Hall lamps shine sideways into our upward-looking camera. This part shades the lens and also carries the clear tube that holds the mirror. Zero height is its seat on the camera housing.

Below, the housing's top is 5 mm thick, with a 36 mm bore and three M3 clearance holes on a 43 mm circle. The lens's front is 16.5 mm below the seat, on the axis. Above, the tube is 50 mm outside and 46 mm inside; its foot must stand at 27 mm, and it is bonded. The mirror's rim, 44 mm across, is at 96 mm, and the lens must see all of it.

Let no light reach the middle of the lens from more than 20° off the axis. Tube and mirror weigh under 0.2 kg. Stay below 50 mm height. Six a year.

The view to the mirror sets the bore. A line from the lens to the mirror's rim is 10.9 mm off the axis at 39 mm height. A 32 mm bore with its top there clears it by 5 mm. Direct light can then reach the middle of the lens only within atan(16 / 55.5) = 16° of the axis.

A bare, smooth bore would still miss the 20°: light that glances off it once would reach the middle of the lens from up to atan(48 / 55.5) = 41°. So a lining of self-adhesive black flock, 0.5 mm thick, goes in after anodising, over the whole length of the bore. It swallows nearly all of that light, and the view to the mirror's rim still clears it by 4.6 mm.

The part must keep the mirror on the lens's axis, so it is turned from aluminium bar, and anodised. A 35.9 mm pilot, 3 mm long, centres it in the housing. Three M3 threads in the foot take screws from below, which leaves the outside smooth.

The body is 50 mm across, like the tube, up to the shoulder at 27 mm. Above that a 45.4 mm spigot, 4 mm high, enters the tube with 0.3 mm all round for glue. The shade's neck goes on at 40 mm diameter, clear of the tube.

The part in build123d (millimetres):

```python
"""Lens shade."""

import math
from build123d import *

PITCH = {2: 0.4, 3: 0.5, 4: 0.7, 5: 0.8, 6: 1, 8: 1.25, 10: 1.5}
TAP_DRILL = {2: 1.6, 3: 2.5, 4: 3.3, 5: 4.2, 6: 5, 8: 6.8, 10: 8.5}
EDGE = 0.5  # lead-in and edge break of machined pieces
SPIGOT_L, GLUE_GAP = 4, 0.6
INNER_TUBE_D = 50
TUBE_WALL = 2
SHADE_H = 27
SHADE_TOP_D = 40
SHADE_TOP = 39
SHADE_BORE = 32  # bare; lined with 0.5 mm black flock after anodising
SHADE_PILOT = 36
SHADE_PILOT_L = 3
SHADE_CIRCLE = 43
UP = (Align.CENTER, Align.CENTER, Align.MIN)
DOWN = (Align.CENTER, Align.CENTER, Align.MAX)


def sin(angle):
    return math.sin(math.radians(angle))


def cos(angle):
    return math.cos(math.radians(angle))


def facing(point, way):
    """A place whose z axis points that way."""
    return Location(Plane(origin=point, z_dir=way))


def ring(diameter, count, start=0):
    return [(diameter / 2 * cos(start + 360 * k / count), diameter / 2 * sin(start + 360 * k / count)) for k in range(count)]


def drilled(diameter, depth, places):
    with Locations(*places):
        Cylinder(diameter / 2, depth, align=DOWN, mode=Mode.SUBTRACT)


def tapped(thread, depth, places):
    """Blind threads, with the tap drill three pitches deeper."""
    drilled(thread, depth, places)
    drilled(TAP_DRILL[thread], depth + 3 * PITCH[thread], places)


def rims(part, *circles):
    """The circular edges of a round piece at these (diameter, z)."""
    return [e for e in part.edges().filter_by(GeomType.CIRCLE) if any(abs(2 * e.radius - d) < 0.01 and abs(e.arc_center.Z - z) < 0.01 for d, z in circles)]


spigot, pilot = INNER_TUBE_D - 2 * TUBE_WALL - GLUE_GAP, SHADE_PILOT - 0.1
with BuildPart() as shade:
    for diameter, height in ((INNER_TUBE_D, SHADE_H), (spigot, SHADE_H + SPIGOT_L), (SHADE_TOP_D, SHADE_TOP)):
        Cylinder(diameter / 2, height, align=UP)
    Cylinder(pilot / 2, SHADE_PILOT_L, align=DOWN)
    drilled(SHADE_BORE, SHADE_TOP + SHADE_PILOT_L, [(0, 0, SHADE_TOP)])
    chamfer(rims(shade, (pilot, -SHADE_PILOT_L), (spigot, SHADE_H + SPIGOT_L), (SHADE_TOP_D, SHADE_TOP)), EDGE)
    tapped(3, 7, [facing((*p, 0), (0, 0, -1)) for p in ring(SHADE_CIRCLE, 3)])

result = shade.part
```
